Please design the moving bracket of a robot servo joint. It joins two round horns on one axis to the next link, and swings ±90° from straight.

Origin: that axis, at the middle of the case. The horns' outer faces lie at z = +26.0 and -24.3 mm. Each horn has four M3 threads on a 14 mm circle. Only the upper horn is driven. Its centre screw has a 4.6 mm head, 1.9 mm high, and is tightened last. The lower horn turns freely.

The case is 20 mm wide and reaches x = 10 mm in front of the axis. A cable boot reaches x = 13, and the lead has to turn aside before the bracket. The next link bolts on with four M3 screws on a 14 mm circle, and carries 3.5 kg there. Limbs are 20 mm wide.

Torque is 1.1 N·m running and 3.43 N·m at stall. Keep it light; 50,000 a year.

A U-shaped strip slides over both horns from the front, so it can be fitted last, after the servo is closed. It is 1.9 mm 5052-H32 aluminium, 20 mm wide, pierced and bent in a progressive die.

The arms lie flat on the horn faces, 50.3 mm apart, and end in a 10 mm radius round the axis. Each has a 7.8 mm centre hole. On the driven side it lets the centre screw's head sit inside the sheet and be tightened last.

The web's outer face is 27.5 mm from the axis, which leaves 12.6 mm in front of the boot for the lead. Its eight M3 holes stand in two rows at 9.9 mm pitch. Any four neighbours lie on a 14 mm circle, so the next link can sit central or offset.

If the driven side takes all the twist, a row of holes sees 3 × 1,100 / (13.6 × 1.9²) = 67 MPa in shear when running, below the 110 MPa or so at which it yields. Stall triples that and may leave a set, so it is to be tested.

The part in CadQuery (millimetres):

```python
"""Long bracket."""

import math
import cadquery as cq

HORN_CIRCLE = 14
DRIVE_FACE, IDLER_FACE = 26, -24.3  # where the long bracket lies on the horns
SHEET = 1.9  # the stock sheet nearest to 2 mm
BEND_R = 1.9  # the sheet's least bend radius
STRIP_W = 20
LONG_REACH = 27.5
ARM_HOLE = 7.8
WEB_HOLE = 6
M3_HOLE = 3.2
WEB_PITCH = HORN_CIRCLE / math.sqrt(2)


def polar(r, angle):
    return r * math.cos(angle), r * math.sin(angle)


def horn_screws():
    return [polar(HORN_CIRCLE / 2, k * math.pi / 2) for k in range(4)]


def u_strip(web, tip, low, high):
    """A bent strip with round ends: the web's outside at X = web, the legs' inner faces at Z = low and high."""
    outside = (
        cq.Workplane("XY", origin=(0, 0, low - SHEET))
        .moveTo(web, -STRIP_W / 2)
        .lineTo(tip + STRIP_W / 2, -STRIP_W / 2)
        .threePointArc((tip, 0), (tip + STRIP_W / 2, STRIP_W / 2))
        .lineTo(web, STRIP_W / 2)
        .close()
        .extrude(high - low + 2 * SHEET)
        .edges("|Y and >X")
        .fillet(BEND_R + SHEET)
    )
    inside = (
        cq.Workplane("XY", origin=(web - SHEET - 50, 0, (low + high) / 2))
        .box(100, 2 * STRIP_W, high - low)
        .edges("|Y and >X")
        .fillet(BEND_R)
    )
    return outside.cut(inside)


def arm_screws():
    spare = [polar(HORN_CIRCLE / 2, k * math.pi / 4) for k in (-1, 1)]
    return horn_screws() + spare


tip = -STRIP_W / 2
arm = cq.Workplane("XY", origin=(0, 0, DRIVE_FACE + SHEET))
web = cq.Workplane("YZ", origin=(LONG_REACH, 0, (DRIVE_FACE + IDLER_FACE) / 2))

result = (
    u_strip(LONG_REACH, tip, IDLER_FACE, DRIVE_FACE)
    .copyWorkplane(arm)
    .pushPoints([(0, 0)])
    .hole(ARM_HOLE)
    .copyWorkplane(arm)
    .pushPoints(arm_screws())
    .hole(M3_HOLE)
    # the pattern that takes the next horn or bracket
    .copyWorkplane(web)
    .pushPoints([(0, 0)])
    .hole(WEB_HOLE)
    .copyWorkplane(web)
    .rarray(WEB_PITCH, WEB_PITCH, 2, 4)
    .hole(M3_HOLE)
)
```
